- A robot's turret may turn 180° either way and must then be stopped mechanically. This part lets a lug pass the centre and stops it just beyond.
- Datum: a level pivot pin, 16 mm across, which points at the turret's axis. Sizes are in the upright plane square to it.
- Two fixed pins of 16 mm stand 40.6 mm above the pivot and 39.1 mm to each side.
- The lug is 24 mm wide, and its underside passes 119 mm above the pivot.
- The part swings in a slot 21 mm wide.
- Crash: an estimated 770 J, from either side. The part may be spoiled, and is then changed.
- Outdoor-like damp and spray.
- 800 needed yearly, plus spares.

A bar that tips between the two pins solves the full turn. At 36 mm wide it leans 16.5° either way, and its near face then stops the lug 4.5 mm past the centre.

The bar is also the crash absorber, so it must bend and not break: S355 plate, 20 mm thick. At this thickness it yields at 345 MPa, so its plastic moment at the pin is 20 x 36² / 4 x 345 = 2.24 kN m. The 770 J is spent in 770 / 2,240 = 0.34 rad, or 19 to 20°. The lug pushes with some 31 kN.

It reaches 150 mm from the pivot, so that it overlaps the lug by about 25 mm when leaning. The thickness leaves 0.5 mm at each side of the slot. The outline is laser cut, with a round end about the pivot. The eye is drilled to 16.25 mm to swing freely, and zinc keeps off rust.

The model, in build123d:

```python
"""Stop lever."""

from build123d import *

LEVER_SIZE = (150, 36, 20)
PIVOT_PIN = (16, 45)
LEVER_EYE = PIVOT_PIN[0] + 0.25

long, wide, thick = LEVER_SIZE
with BuildPart() as lever:
    with BuildSketch() as outline:
        Rectangle(long, wide, align=(Align.MIN, Align.CENTER))
        fillet(outline.vertices().group_by(Axis.X)[-1], 6)
        Circle(wide / 2)
        Circle(LEVER_EYE / 2, mode=Mode.SUBTRACT)
    extrude(amount=thick)

result = lever.part
```
